To measure the firmness of gels and soft foods, a 12 mm ball is pushed into the sample from above. The probe screws into an M6 thread, 10 mm deep, in the lower face of a 12 mm diameter holder; that face is the datum. The ball must sink at least 45 mm before anything thicker than 5 mm meets the surface, and its tip may lie no more than 75 mm below the datum. The normal load is 196 N along the axis, with 260 N possible before the machine stops; pulling back out loads it in tension. Users change it with small spanners and wash it after each food sample. One goes with every machine, 200 a year.

A slim stem disturbs the gel least, but it is a strut under load. At 4 mm diameter, with 48.5 mm from shank to ball centre, its slenderness is 2 × 48.5 / 1 = 97. That is too stout for Euler's formula, which for annealed 316, yielding at 205 N/mm², holds only above about 136. By Johnson's it buckles at about 12.6 × 205 × (1 − 205 × 97² / (4π² × 193,000)) = 1.9 kN, about seven times the highest load. Direct stress at 260 N is 21 N/mm².

I turn the whole probe from one 316 bar, so there is no joint to trap food, and polish it. The stud and flats are made first; ball and stem are then cut from the tip toward the chuck, so each cut is backed by full bar. A 1 mm radius blends ball into stem, for strength and cleaning.

The tip is 69 mm below the holder, and 54.5 mm of that is ball and stem. Above is an 8 mm shank with flats 7 mm across. The M6 stud is 8 mm long, with a 2 mm relief at its root so that the shank seats flat.

The model, in build123d:

```python
"""Ball probe."""

from build123d import *

LEAD_IN = 0.5
STUD_D = 6
STUD_L = 8
SHANK_D, SHANK_L, SHANK_FLATS, SHANK_FLAT_L, STEM_D, BALL_D, BALL_DROP = 8, 14.5, 7, 8, 4, 12, 63
RELIEF_D, RELIEF_W, BALL_BLEND = 4.6, 2, 1  # run-out of the probe's M6 thread; radius between stem and ball
THREAD_LEAD = 0.7  # chamfer at the start of an outside thread


def half_section(*points):
    """The section of a turned piece from (diameter, z) pairs."""
    with BuildSketch(Plane.XZ) as section:
        Polygon(*[(d / 2, z) for d, z in points], align=None)
    return section.sketch


edge = THREAD_LEAD
with BuildPart() as probe:
    revolve(half_section((0, STUD_L), (STUD_D - 2 * edge, STUD_L), (STUD_D, STUD_L - edge), (STUD_D, RELIEF_W), (RELIEF_D, RELIEF_W), (RELIEF_D, 0), (SHANK_D, 0),
                         (SHANK_D, LEAD_IN - SHANK_L), (SHANK_D - 2 * LEAD_IN, -SHANK_L), (STEM_D, -SHANK_L), (STEM_D, -BALL_DROP), (0, -BALL_DROP)), Axis.Z)
    with Locations((0, 0, -BALL_DROP)):
        Sphere(BALL_D / 2)
    fillet(probe.edges().filter_by(GeomType.CIRCLE).filter_by(lambda e: abs(e.radius - STEM_D / 2) < 0.01).sort_by(Axis.Z)[0], BALL_BLEND)
    with PolarLocations(SHANK_FLATS / 2, 2):
        Box(SHANK_D, SHANK_D, SHANK_FLAT_L, align=(Align.MIN, Align.CENTER, Align.MAX), mode=Mode.SUBTRACT)

result = probe.part
```
